Small pivots hang from the plate above a cabinet's doors and hold the upper ends of their links. The plate comes down last, onto links that already stand in place.

- Plate: aluminium, 3.04 mm thick, with a 7 mm hole countersunk to 9.4 mm at 90 degrees on its upper face, which must stay flush.
- The pin enters a polymer bush with a 6.04 mm bore. On one kind of link the bush lies 4.0 to 8.0 mm below the plate, on the other 6.3 to 10.3. One pin must suit both.
- The first link may float up by 1.5 mm, and its 12 mm flange must then land on something smooth.
- As the plate is lowered, four pins must find their bushes together, each up to 2 mm off.
- A liner lies 18 mm below the plate.
- Side load: 40 N, swinging through up to 153 degrees.
- Needed: 16,000 a year.

At 16,000 a year a plain round pin is a cold-heading job. It is low-carbon steel, soft enough to rivet, and zinc plated.

A 7 mm spigot passes the plate and is riveted into the countersink, so nothing stands above it. Below, a collar 12 mm across and 2.5 high seats on the plate. It stops the floating link after 1.5 mm.

The journal is 5.94 mm, which leaves 0.1 mm in the bush. It keeps its full diameter to 11.5 mm below the plate, past the end of the lower bush at 10.3. With 40 N at that bush's middle, 5.8 mm from the collar, the bending stress is 40 x 5.8 / 20.6 = 11 MPa.

The last 4.5 mm taper to a 2 mm tip. That tip enters a 6.04 mm bore when it is 2 mm off centre, and then draws the link into line. The whole pin reaches 16 mm down, 2 short of the liner.

The part in build123d (millimetres):

```python
"""Top pin, drawn upside down and as riveted: z = 0 is the plate's underside, and z runs down from there.
Before riveting, the spigot is straight, 7 across and about 3.5 long, which fills the countersink."""

from build123d import *

PLATE = 3.04
PIN_D, PIN_PLAY, SPIGOT_D, RIVET_HEAD_D, COLLAR_D, COLLAR_H = 6, 0.06, 7, 9.4, 12, 2.5
CLIP_GROOVE_D = 5
CLIP_T = 0.7
TOP_PIN_L, TOP_PIN_POINT, TOP_PIN_TIP = 16, 4.5, 2
RIVETED_SPIGOT = [(0, -PLATE), (RIVET_HEAD_D / 2, -PLATE), (SPIGOT_D / 2, (RIVET_HEAD_D - SPIGOT_D) / 2 - PLATE), (SPIGOT_D / 2, 0)]


def pivot_pin_profile(clip_z, spigot):
    """(r, z) of a pivot pin without its groove; the collar seats on z = 0. A pin with no clip ends in a long point, which finds its bush."""
    journal = (PIN_D - PIN_PLAY) / 2
    end, point, tip = (clip_z + 2.3, 0.5, journal - 0.5) if clip_z else (TOP_PIN_L, TOP_PIN_POINT, TOP_PIN_TIP / 2)
    return [*spigot, (COLLAR_D / 2, 0), (COLLAR_D / 2, COLLAR_H), (journal, COLLAR_H), (journal, end - point), (tip, end), (0, end)]


clip_z = None
spigot = RIVETED_SPIGOT

with BuildPart() as pin:
    with BuildSketch(Plane.XZ):
        Polygon(*pivot_pin_profile(clip_z, spigot), align=None)
        if clip_z:
            with Locations((CLIP_GROOVE_D / 2, clip_z)):  # DIN 6799 size 5
                Rectangle(PIN_D, CLIP_T + 0.05, align=Align.MIN, mode=Mode.SUBTRACT)
    revolve(axis=Axis.Z)

result = pin.part
```
